We need the piece that joins a robot arm's round foot to a kiosk counter, 400 a year. Datum: the centre of its top face.

The foot is 173 mm across and open underneath. Its face seal presses on the top between radii 63.5 and 66.3 mm, and everything inside that must stay dry. Four M8 screws come down through the foot on a 150 mm circle, at 45° to the sides, and reach 13.4 mm below the top face. Two 6 mm dowels locate the foot on the same circle, at 90° and 270°, and stand 6 mm proud.

From below, four M8 counter bolts arrive on a 160 mm square and stand up to 12 mm above the counter. The counter is free over a 230 mm square.

The arm can tilt the joint with 200 Nm in any direction. Beer gets spilt here daily.

The two bolt patterns do not overlap: the counter's bolts lie 113 mm from the centre and the foot's 75 mm. A plain plate can therefore carry both sets of threads. I make it 200 mm square and 20 mm thick, milled from 6061-T6 and anodised against beer.

The thickness comes from the threads. The foot's M8 holes are tapped right through, which gives their screws all 13.4 mm. The counter's holes are tapped 12 mm from below and end 14.5 mm deep, so 5.5 mm of metal closes them and the top stays clean. Nothing pierces the plate inside the foot's seal.

Tilting by 200 Nm toward a side pulls two counter bolts with 200 / (2 × 0.16) = 625 N each. Toward a corner, one bolt can take it all over the square's diagonal: 200 / 0.226 = 885 N, which is still little for an M8.

The dowel holes are 5.98 mm, a press fit, and 10 mm deep. Corners are rounded 4 mm and the top edge has a 1 mm chamfer.

The part in OpenSCAD (millimetres):

```openscad
// Mounting plate. The origin is the centre of its underside; the brief's datum, the centre of the top face, is at z = 20.

$fn = 96;

PITCH = 1.25;  // M8
DOWEL_PRESS = 0.01;
PLATE_W = 200;
PLATE_T = 20;
PLATE_CORNER = 4;
PLATE_ANCHORS = 160;
PLATE_CHAMFER = 1;
FOOT_BOLT_R = 75;
eps = 0.01;

// Places on a bolt circle.
module circle_of(count, r, z) {
    for (k = [0 : count - 1])
        rotate([0, 0, (k + 0.5) * 360 / count])
            translate([r, 0, z])
                children();
}

module drill(d, depth) {
    translate([0, 0, -depth])
        cylinder(d = d, h = depth + eps);
}

// A blind thread, drilled two pitches deeper.
module tap(d, pitch, depth) {
    drill(d, depth);
    drill(d - pitch, depth + 2 * pitch);
}

module anchor_places() {
    for (x = [-1, 1], y = [-1, 1])
        translate([x * PLATE_ANCHORS / 2, y * PLATE_ANCHORS / 2, 0])
            rotate([180, 0, 0])
                children();
}

module blank() {
    corner = PLATE_W / 2 - PLATE_CORNER;
    hull()
        for (x = [-1, 1], y = [-1, 1])
            translate([x * corner, y * corner, 0]) {
                cylinder(r = PLATE_CORNER, h = PLATE_T - PLATE_CHAMFER);
                cylinder(r = PLATE_CORNER - PLATE_CHAMFER, h = PLATE_T);
            }
}

difference() {
    blank();
    circle_of(4, FOOT_BOLT_R, PLATE_T) drill(8, PLATE_T + eps);
    circle_of(2, FOOT_BOLT_R, PLATE_T) drill(6 - 2 * DOWEL_PRESS, 10);
    anchor_places() tap(8, PITCH, 12);  // bolted from under the counter
}
```
